- Job: holds an electrical connector in the middle of a drone's arm joint. One plate sits in each half of the joint, and the same plate must fit both.
- Seat: a bore of 76.6 mm with a shoulder of 74.6 mm behind it, 2 mm deep in one half. The plate is glued in: the shoulder takes the push, and only the glue takes the pull.
- Key: 4 mm wide, and it crosses the plate's edge. It reaches in to 36.7 mm from the centre in one half and to 35.3 mm in the other. The connector's long side must stand square to the line from centre to key.
- Connector: body 11 x 22 mm, flange 17 x 30 mm. Its barbs snap behind a 2 mm panel. It needs 0.5 mm of float each way to find its partner.
- Load: the push and pull of plugging in, by hand.
- Electrically insulating; damp air.
- 360 a year. Every gram counts twelve times on each aircraft.

An insulating flat plate with a few cut-outs suits 2 mm phenolic laminate, routed to outline. The thickness is what the connector's barbs need, and it fills the seat.

The disc is 76.4 mm across, 0.2 less than its bore. The window is 12 x 23 mm, which gives the connector its 0.5 mm of float all round while the flange still covers the edge. A notch 4.2 mm wide runs in to 33.5 mm from the centre. It clears the key in both halves, and it clocks the plate, so one shape serves both.

Four openings lighten the disc by about 6 g. What stays is a rim 5.9 mm wide, a 21 x 34 mm land under the connector's flange, and a cross of 6 mm bars between them. One bar runs to the notch, so the rim is backed where the notch cuts into it.

CAD program (CadQuery, mm):

```python
"""Connector plate. Its notch clocks it on the key; the connector floats in its window."""

import cadquery as cq

SEAT_D = 76.6
SEAT_L = 2
KEY_W = 4
KEY_PLAY = 0.2
PLUG_KEY_R = 37.3
CONNECTOR = (11, 22)
CONNECTOR_FLOAT = 0.5
RIB_W = 6


def rounded_block(length, width, radius):
    """A block as thick as the plate, with its upright edges rounded."""
    return (
        cq.Workplane("XY")
        .box(length, width, SEAT_L, centered=(True, True, False))
        .edges("|Z")
        .fillet(radius)
    )


# four windows, parted by the ribs; only the corners at the ribs are sharp
windows = (
    cq.Workplane("XY")
    .circle(SEAT_D / 2 - 6)
    .extrude(SEAT_L)
    .cut(rounded_block(CONNECTOR[0] + 10, CONNECTOR[1] + 12, 3))
    .cut(cq.Workplane("XY").rect(SEAT_D, RIB_W).extrude(SEAT_L))
    .cut(cq.Workplane("XY").rect(RIB_W, SEAT_D).extrude(SEAT_L))
    .edges("|Z")
    .filter(lambda e: min(abs(e.Center().x), abs(e.Center().y)) < RIB_W / 2 + 0.01)
    .fillet(2)
)

connector_window = rounded_block(*(size + 2 * CONNECTOR_FLOAT for size in CONNECTOR), 2)
notch = rounded_block(KEY_W + 3.5, KEY_W + KEY_PLAY, 1.6).translate((-PLUG_KEY_R, 0, 0))

plate = (
    cq.Workplane("XY")
    .circle(SEAT_D / 2 - 0.1)
    .extrude(SEAT_L)
    .cut(connector_window)
    .cut(windows)
    .cut(notch)
)

result = plate
```
